800,000 of these a year, four to a car, give a 20 g solar toy its grip on smooth floors. Each goes by hand over a plastic wheel with a rim 11.0 mm across and 4.0 mm wide, which has three keys along it, 120° apart, 1.1 mm wide and 0.5 mm high; measured from the rim's outer face, a central boss 3.4 mm across stands out by 1.2 mm, and the spokes behind that face are to be hidden. The axle must run 7.5 mm above the floor, each driven wheel passes on up to 0.2 mN m, and a child's hand may press with up to 18 N on one wheel.

Grip is worth having here: with a full store the two driven wheels push with 0.4 mN m / 7.5 mm = 0.05 N, about half the weight they carry. Natural rubber manages that on a smooth floor where hard plastic would slip. It is compression moulded, parted round the tread.

The outside is 15 mm across, as the axle's height demands. The bore is 10.7 mm, so it stretches by about 3% over the rim: enough to stay on, and easy for small fingers. That leaves 2.15 mm of rubber under the tread.

Stretch alone could creep, so three slots in the bore take the rim's keys. They are open at the inner end, and the tyre slides straight on.

The outer side is closed by a 1.2 mm face with a 3.4 mm hole. It covers the spokes, ends flush with the boss and sets how far the tyre goes on. Total width is 5.5 mm, which covers the whole rim with 0.3 mm to spare.

The model, in build123d:

```python
"""Tyre. A black cup over the wheel. z runs outward along the axle from the inner end of the wheel's hub; the rim's outer face is at z = 7.6."""

import math
from build123d import *

RIB = 1.2
TYRE_D, TYRE_WIDTH, TYRE_BORE = 15.0, 5.5, 10.7  # stretched over the rim
RIM_D = 11.0
HUB_D = 3.4
HUB_LENGTH = 8.8
SPOKES = 3
SPOKE_WIDTH = 1.1
KEY_HEIGHT = 0.5  # the spokes run on over the rim and drive the tyre


def outline(corners, inset=0.0):
    """A flat face through the corners, with their radii, moved inward by inset."""
    area = sum(p[0] * q[1] - p[1] * q[0] for p, q in zip(corners, [*corners[1:], corners[0]]))
    corners = list(corners if area > 0 else corners[::-1])
    spots, ends = [Vector(c[0], c[1]) for c in corners], []
    for k, corner in enumerate(corners):
        before, after = (spots[k] - spots[k - 1]).normalized(), (spots[(k + 1) % len(spots)] - spots[k]).normalized()
        turn = math.atan2(before.cross(after).Z, before.dot(after))
        inward = Vector(0, 0, 1).cross(before + after).normalized()
        tip = spots[k] + inward * inset / math.cos(turn / 2)
        if len(corner) == 2:
            ends.append((tip,))
            continue
        radius = max(corner[2] - math.copysign(1, turn) * inset, 0.15)
        run, rise = radius * math.tan(abs(turn) / 2), math.copysign(radius / math.cos(turn / 2) - radius, turn)
        ends.append((tip - before * run, tip + inward * rise, tip + after * run))
    edges = []
    for here, there in zip(ends, [*ends[1:], ends[0]]):
        if len(here) == 3:
            edges.append(Edge.make_three_point_arc(*here))
        edges.append(Edge.make_line(here[-1], there[0]))
    return Face(Wire(edges))


def side(corners, depth=0.0, inset=0.0):
    """A sketch of (x, z) at that depth; it extrudes outward."""
    return Plane.XZ.offset(depth) * outline(corners, inset)


def about_z(profile, x=0.0):
    """Sketch and axis to revolve a (radius, z) profile, at that x."""
    return side([(x + r, *rest) for r, *rest in profile]), Axis((x, 0, 0), (0, 0, 1))


def tyre_keys(length):
    with BuildPart() as part:
        with BuildSketch(Plane.XY.offset(HUB_LENGTH - RIB)):
            with PolarLocations(RIM_D / 2, SPOKES):
                Rectangle(2 * KEY_HEIGHT, SPOKE_WIDTH)
        extrude(amount=-length)
    return part.part


inner, face = HUB_LENGTH - TYRE_WIDTH, HUB_LENGTH - RIB
with BuildPart() as part:
    revolve(*about_z([(TYRE_BORE / 2, inner), (TYRE_D / 2, inner, 0.6), (TYRE_D / 2, HUB_LENGTH, 0.6), (HUB_D / 2, HUB_LENGTH), (HUB_D / 2, face), (TYRE_BORE / 2, face)]))
    add(tyre_keys(TYRE_WIDTH), mode=Mode.SUBTRACT)

result = part.part
```
